Please design the front half of a toy robot's right leg. Datum: the hip axis, along y; x outward, z up, seam with the rear half at y = 0, front toward −y. The leg swings from 7° in to 60° out.

- Hip: a 5.2 mm post; a body rib stands at y = −5.2. Outside the joint the leg must clear the body's hip ball, which is drawn out along y: 10.8 mm in radius round the axis, straight to y = −11 and domed from there to y = −21.4.
- Drive lever: a sprung ring round the axis, 8.3 mm inside and 10.7 outside, from y = −3.5 to 3.5. It points inward and 36° up. Two nubs of 0.5 mm radius, 130° to either side, reach 0.4 mm in and must click out at 170 mN·m; the lever then turns up to 67° each way.
- Rear half: 2.3 mm screws from behind at (9.8, −14.4) and (19.4, −35).
- Wheel: 21.4 mm across, at (7.7, −46.3), from y = −8.2 to −13.2, on a 2 mm pin that ends at y = −16.
- Toe cap: a 17.2 mm disc at (16.7, −39.4), seated at y = −14.7, with a 3 mm peg.

200,000 a year.

The leg is a hollow ABS moulding with 1.4 mm walls, split at y = 0 so that lever and pin go in before it closes.

The hip end is a flat disc, 15.6 mm across and 5 mm deep. Inside it stands a hub 8.2 mm across, bored 5.45 mm for the post, with a V notch for each nub. The disc's rim is open for 83° to each side of the lever, so the lever can turn freely when it clicks out.

Both screws cut into 4.6 mm pillars with 1.9 mm pilots, and each pillar ends in a spigot that lines up the rear half. The wheel goes in from below, into a slot open to the floor, 0.3 mm clear at each side and 0.5 mm at the tread. A small boss outside the slot holds the end of the pin in a blind bore, so the pin can't work out. The disc of the toe cap sinks into a round seat with 0.1 mm of clearance.

The model, in CadQuery:

```python
"""Right front leg. All places are given with x outward; the last line mirrors the part, so its outward side is at -x."""

import math
import cadquery as cq

LIMB_WALL = 1.4
GAP = 0.1
DRAFT, RIB_DRAFT = 0.6, 0.5  # degrees
PILOT_D = 1.9
PILLAR_D = 4.6
SPIGOT = 0.8
PIVOT_BORE = 5.45
LEAD_IN = 0.4
CLICK_R = 4.1
NUB_R = 0.5
NUB_H = 0.4
NOTCH_FLANK = 40
NUB_ANGLE = 130
LIMB_ROLL, WAIST_ROLL, FOOT_ROLL = 3, 2.6, 3.6  # how far the rims roll in
HIP_Z = 57
HIP_R = 10.8
LEG_ROOT_R, LEG_ROOT_Y, LEG_NECK, LEG_NECK_W = 7.8, 5, (3.4, -12.2), 11
LEG_LEVER_ANGLE = 36
LEG_WINDOW = 83
THIGH = [(-5.8, -25, 3), (16.4, -17, 3), (15.4, -3, 4), (-10.9, -10, 3)]
KNEE = [(-2.6, -30, 3), (17.2, -23.4, 3), (13, -13, 3), (-6.2, -19.4, 3)]
SHIN = [(-2.6, -56.8, 10.2), (15.2, -55.8, 2), (30.2, -34, 3), (15.8, -16.4, 3), (-4.2, -23.8, 3), (-2.8, -39, 30)]
THIGH_DEPTH = 13
KNEE_DEPTH = 11
SHIN_DEPTH = 17.4
SHIN_THINNING = (0.42, -0.002, 0.0085)
ANKLE = (16.7, -39.4)
ANKLE_R = 8.6
ANKLE_SEAT = 14.7
LEG_SCREWS = [(9.8, -14.4), (19.4, -35)]
WHEEL_R = 10.7
WHEEL_W = 5
WHEEL_X, WHEEL_Y, WHEEL_PIN_L = 7.7, 8.2, 32
WHEEL_Z = WHEEL_R - HIP_Z
AXLE_D = 2


def polar(radius, angle):
    return radius * math.cos(math.radians(angle)), radius * math.sin(math.radians(angle))


def outline(corners, inset=0):
    """Lines and arcs round anticlockwise corners (x, y, radius), drawn inset further in."""
    points, bends = [cq.Vector(x, y) for x, y, _ in corners], []
    for k, (p, (_, _, r)) in enumerate(zip(points, corners)):
        a, b = (p - points[k - 1]).normalized(), (points[(k + 1) % len(points)] - p).normalized()
        turn = math.atan2(a.cross(b).z, a.dot(b))
        inward = cq.Vector(-a.y - b.y, a.x + b.x).normalized()
        r = r and max(r - math.copysign(1, turn) * inset, 0.4 * r)
        p = p + inward * (inset / math.cos(turn / 2))
        leg = r * abs(math.tan(turn / 2))
        bends.append((p - a * leg, p + inward * math.copysign(r / math.cos(turn / 2) - r, turn), p + b * leg))
    edges = []
    for bend, after in zip(bends, bends[1:] + bends[:1]):
        if (bend[2] - bend[0]).Length > 1e-6:
            edges.append(cq.Edge.makeThreePointArc(*bend))
        edges.append(cq.Edge.makeLine(bend[2], after[0]))
    return cq.Wire.assembleEdges(edges)


def slab(corners, y0, y1, draft=0):
    """An outline in x and z, extruded from y0 to y1; it narrows by draft."""
    base = cq.Workplane("XZ", origin=(0, y0, 0))
    wire = outline(corners).moved(cq.Location(base.plane))
    return base.newObject([wire]).toPending().extrude(y0 - y1, taper=draft)


def rod(x, z, d, y0, y1, draft=0):
    """A round post along y, d across at y0; it narrows by draft."""
    place, length = cq.Location(cq.Plane((x, y0, z), (1, 0, 0), (0, y1 - y0, 0))), abs(y1 - y0)
    if draft:
        return cq.Solid.makeCone(d / 2, d / 2 - length * math.tan(math.radians(draft)), length).moved(place)
    return cq.Solid.makeCylinder(d / 2, length).moved(place)


def slot(a, b, width):
    """Corners of a round-ended bar from a to b."""
    a, b = cq.Vector(*a), cq.Vector(*b)
    along = (b - a).normalized() * (width / 2)
    across = cq.Vector(-along.y, along.x)
    return [(p.x, p.y, width / 2 - 0.05) for p in (a - along - across, b + along - across, b + along + across, a - along + across)]


def evenly(points, steps, weights):
    """Those of the points that lie at even steps: a loft through uneven sections bulges."""
    run = [0]
    for a, b in zip(points, points[1:]):
        run.append(run[-1] + math.hypot(*(w * (p - q) for w, p, q in zip(weights, a, b))))
    return [min(zip(run, points), key=lambda p: abs(p[0] - run[-1] * k / steps))[1] for k in range(steps + 1)]


def closed_spline(poles):
    """The even cubic B-spline of a ring of poles, drawn through its knots."""
    knots = [(p + q * 4 + r) * (1 / 6) for p, q, r in zip(poles, poles[1:] + poles[:1], poles[2:] + poles[:2])]
    tangents = [(poles[2] - poles[0]) * 0.5] + [None] * (len(poles) - 1)
    parameters = [float(k) for k in range(len(poles) + 1)]
    return cq.Edge.makeSpline(knots, tangents=tangents, periodic=True, parameters=parameters, scale=False)


def cushion(corners, depth, roll, wall=0, thinning=(0, 0, 0)):
    """Half of a padded body: an outline whose rim rolls over to a face at depth.

    thinning: (a, b, c) takes a + b x + c z of the depth.
    """
    past, sections = 0.5 + wall / 5, []
    a, b, c = thinning
    counts = [max(2, round(edge.Length() / 3)) for edge in list(outline(corners))]
    curve = [(math.sin(t) ** 0.7, 1 - math.cos(t) ** 0.7) for k in range(401) for t in [math.radians(84) * (k / 400) ** 1.5]]
    for rise, draw in evenly(curve, 13, (depth, roll * 1.5)):
        rise, draw = rise / curve[-1][0], draw / curve[-1][1]
        edges = list(outline(corners, wall + (roll - 0.7 * wall) * draw + depth * rise * math.tan(math.radians(1.5)) - 0.1))
        rim = [edge.positionAt(k / count) for edge, count in zip(edges, counts) for k in range(count)]
        poles = [cq.Vector(p.x, past - (depth * (1 - a - b * p.x - c * p.y) - wall + past) * rise, p.y) for p in rim]
        sections.append(cq.Wire.assembleEdges([closed_spline(poles)]))
    return cq.Solid.makeLoft(sections)


def click_hub(depth, angle):
    """Round a limb's pivot, with a notch for each nub of the lever"""
    flank = math.radians(NOTCH_FLANK)
    apex = CLICK_R - NUB_H + NUB_R - NUB_R / math.cos(flank)
    vee = [(apex, 0, 0.8 * NUB_R), (apex + 1, -1 / math.tan(flank), 0), (apex + 1, 1 / math.tan(flank), 0)]
    hub = cq.Workplane(obj=rod(0, 0, 2 * CLICK_R, 0, -depth, -RIB_DRAFT))
    for way in (1, -1):
        hub = hub.cut(slab(vee, 0, -depth, RIB_DRAFT).rotate((0, 0, 0), (0, 1, 0), angle - 180 + way * NUB_ANGLE))
    return hub


def leg_body(wall=0):
    # The flat link inside the joint: a disc, and a neck out to the limb
    y0, y1 = 0.5 + wall / 5, wall - LEG_ROOT_Y
    return (
        cq.Workplane(obj=cushion(THIGH, THIGH_DEPTH, LIMB_ROLL, wall))
        .cut(rod(0, 0, 2 * (HIP_R + 0.5 + wall), 3, -20, -DRAFT))
        .union(cushion(KNEE, KNEE_DEPTH, WAIST_ROLL, wall))
        .union(cushion(SHIN, SHIN_DEPTH, FOOT_ROLL, wall, SHIN_THINNING))
        .union(rod(0, 0, 2 * (LEG_ROOT_R - wall), y0, y1, 1))
        .union(slab(slot((0, 0), LEG_NECK, LEG_NECK_W - 2 * wall), y0, y1, 1))
    )


def leg_window():
    """The rim of a root is open as far as its lever can slip"""
    corners = [(0, 0), *(polar(LEG_ROOT_R + 0.5, 180 - LEG_LEVER_ANGLE + LEG_WINDOW * k / 4) for k in range(-4, 5))]
    return slab([(x, z, 0) for x, z in corners], 1, LIMB_WALL - LEG_ROOT_Y, DRAFT)


# The room inside, less the bosses that stand in it
room = leg_body(LIMB_WALL).union(leg_window())
for x, z in LEG_SCREWS:
    room = room.cut(rod(x, z, PILLAR_D, 3, -20, -DRAFT))
room = (
    room.cut(click_hub(LEG_ROOT_Y, LEG_LEVER_ANGLE))
    .cut(rod(*ANKLE, 2 * ANKLE_R + 2.4, -(WHEEL_Y + WHEEL_W + 0.4), -22))
    .cut(rod(WHEEL_X, WHEEL_Z, 4.6, -(WHEEL_Y + WHEEL_W + 0.3), -22))
)

# Open toward the floor.
wheel_slot = slab(
    slot((WHEEL_X, WHEEL_Z), (WHEEL_X, WHEEL_Z - 30), 2 * WHEEL_R + 1),
    -(WHEEL_Y - 0.3),
    -(WHEEL_Y + WHEEL_W + 0.3),
)

leg = (
    leg_body()
    # All that lies past the parting
    .cut(cq.Workplane().box(200, 30, 200, centered=(True, False, True)))
    .cut(room)
    .cut(wheel_slot)
    # Ankle seat
    .cut(rod(*ANKLE, 2 * (ANKLE_R + GAP), -ANKLE_SEAT, -22))
    .cut(rod(*ANKLE, 3.1, -(WHEEL_Y + WHEEL_W + 0.35), -22))
    # Pivot bore, with a chamfer at its mouth
    .cut(rod(0, 0, PIVOT_BORE, 0, -(LEG_ROOT_Y + 1), -RIB_DRAFT))
    .cut(rod(0, 0, PIVOT_BORE + 2 * LEAD_IN + 0.2, -LEG_ROOT_Y - 0.1, -LEG_ROOT_Y + LEAD_IN + 0.1, 45))
    # Wheel axle
    .cut(rod(WHEEL_X, WHEEL_Z, AXLE_D + 0.05, -12, -(WHEEL_PIN_L / 2 + GAP)))
)

# A spigot with a pilot hole in the front half
top = SPIGOT - 0.1
for x, z in LEG_SCREWS:
    leg = (
        leg.union(rod(x, z, PILLAR_D - 0.1, -1, top))
        .cut(rod(x, z, PILOT_D, top, -10, DRAFT))
        .cut(rod(x, z, PILOT_D + 0.7, top + 0.1, top - 0.5, 35))
    )

result = leg.mirror("YZ")
```
